Inside a small robot's body, 150 x 110 mm within its walls, this part holds the battery down and carries the circuit board above it; ten a year are built. From the middle of its underside, it rests on posts with M3 inserts at (±70, ±32). Below it the cells' tops are 5.7 mm down and are pressed by foam pads 14 x 60 x 8 mm at x ±57, while a protection board, 56 x 40 mm, comes within 0.7 mm. The circuit board is 116 x 62 mm, on M2 screws at x 0 and ±54, y ±27, with plugs standing 16.7 mm above it, and motor leads rise past both ends near x ±70, y ±9, where they need tying. A bulkhead fills the body beyond y -40. From the opposite wall, 31 mm and more above the deck's underside, two sockets reach in to y 39.5 and the power switch's tabs, 4.8 mm wide at x 42, to y 38; the deck must pass them on its way in and out.

I make it a flat deck, 149.4 x 78 x 4 mm, printed in PLA with the deck down, so everything on it grows upward without support. It goes in with 0.3 mm at each end, 1 mm at the bulkhead and 0.5 mm at the sockets. A notch in its edge, 8 mm wide and 2 mm deep, passes the switch's tabs with 1 mm to spare. A window of 80 x 40 mm over the protection board gives the pack air.

The foam pushes the deck up between its screws, so a rib 6 mm high runs along each long side. Six bosses lift the circuit board 5 mm, for the pins under it, and take M2 inserts.

Four pillars, 28 mm high, stand just outside the board. They reach 32 mm above the deck's underside and the plugs 27.3 mm, so they guard the plugs, and they are what you lift the cage by. The screws lie beside them, open to a driver from above.

The ends are notched for the motor leads, with a post on each side of a notch for a cable tie.

The part in CadQuery (millimetres):

```python
"""Cage."""

import cadquery as cq

CORNERS = [(-1, -1), (1, -1), (-1, 1), (1, 1)]  # rear near, front near, rear far, front far
M3_CLEAR = 3.4
M2_SEAT = 3
SHORT_INSERT = 3
SEAT_EXTRA = 1.6  # room under an insert
EDGE = 0.4  # bed chamfers and lead-ins
PLAY = 0.3  # a side, where a print holds another piece loosely
CAGE_SCREW_X, CAGE_SCREW_Y = 70, 32
LEAD_SLOT = (8.6, 24)
SWITCH_X = 42
DECK_L, DECK_W, DECK_T = 149.4, 78, 4
PILLAR, PILLAR_H, PILLAR_X = (8, 7), 28, 58
PILLAR_Y = (DECK_W - PILLAR[1]) / 2
BOARD_BOSS_D, BOARD_BOSS_H = 6.4, 5
SWITCH_NOTCH, DECK_WINDOW = (8, 4), (80, 40)
DECK_RIB, DECK_RIB_H = 2.4, 6
TIE_X = 69.6
TIE_Y = 11.6
TIE_D = 8
TIE_POST_H = 7
LEAD_NOTCH_W = 22
CARRIER_HOLES = (108, 54)


def four(x, y):
    return [(sx * x, sy * y) for sx, sy in CORNERS]


def row(count, pitch):
    return [pitch * (k - (count - 1) / 2) for k in range(count)]


def rounded(points, length, width, radius, height, z=0):
    return (
        cq.Workplane("XY", origin=(0, 0, z))
        .pushPoints(points)
        .rect(length, width)
        .extrude(height)
        .edges("|Z")
        .fillet(radius)
    )


CAGE_SCREWS = four(CAGE_SCREW_X, CAGE_SCREW_Y)
CARRIER_SCREWS = [(x, y) for x in row(3, CARRIER_HOLES[0] / 2) for y in row(2, CARRIER_HOLES[1])]

lead_notches = rounded(  # motor leads
    [(-DECK_L / 2, 0), (DECK_L / 2, 0)], 2 * LEAD_SLOT[0], LEAD_NOTCH_W, 1.5, DECK_T
)
switch_notch = rounded(  # lifts out past the switch's tabs
    [(SWITCH_X, DECK_W / 2)], *SWITCH_NOTCH, 1, DECK_T
)
window = rounded([(0, 0)], *DECK_WINDOW, 4, DECK_T)  # air for the pack

cage = (
    rounded([(0, 0)], DECK_L, DECK_W, 2, DECK_T)
    .cut(lead_notches)
    .cut(switch_notch)
    .cut(window)
    .faces("<Z")
    .edges()
    .chamfer(EDGE)
)
cage = (
    cage.copyWorkplane(cq.Workplane("XY", origin=(0, 0, DECK_T)))
    .pushPoints(CAGE_SCREWS)
    .cskHole(M3_CLEAR, M3_CLEAR + 2 * PLAY, 90)
)

# Ribs against the pads' push, and the posts for the cable ties
deck_top = cq.Workplane("XY", origin=(0, 0, DECK_T))
ribs = deck_top.pushPoints([(0, -PILLAR_Y), (0, PILLAR_Y)]).rect(2 * PILLAR_X, DECK_RIB).extrude(DECK_RIB_H)
tie_posts = (
    deck_top.pushPoints(four(TIE_X, TIE_Y))
    .circle(TIE_D / 2)
    .extrude(TIE_POST_H)
    .cut(deck_top.rect(DECK_L, LEAD_NOTCH_W).extrude(TIE_POST_H))
)

# Four pillars, clear of the screws, guard the boards' parts; the cage is lifted by them
pillars = rounded(four(PILLAR_X, PILLAR_Y), *PILLAR, 2, PILLAR_H, DECK_T)

# Bosses for the carrier
bosses = deck_top.pushPoints(CARRIER_SCREWS).circle(BOARD_BOSS_D / 2).extrude(BOARD_BOSS_H)

cage = cage.union(ribs).union(tie_posts).union(pillars).union(bosses)
cage = (
    cage.copyWorkplane(cq.Workplane("XY", origin=(0, 0, DECK_T + BOARD_BOSS_H)))
    .pushPoints(CARRIER_SCREWS)
    .hole(M2_SEAT, SHORT_INSERT + SEAT_EXTRA)
)

result = cage
```
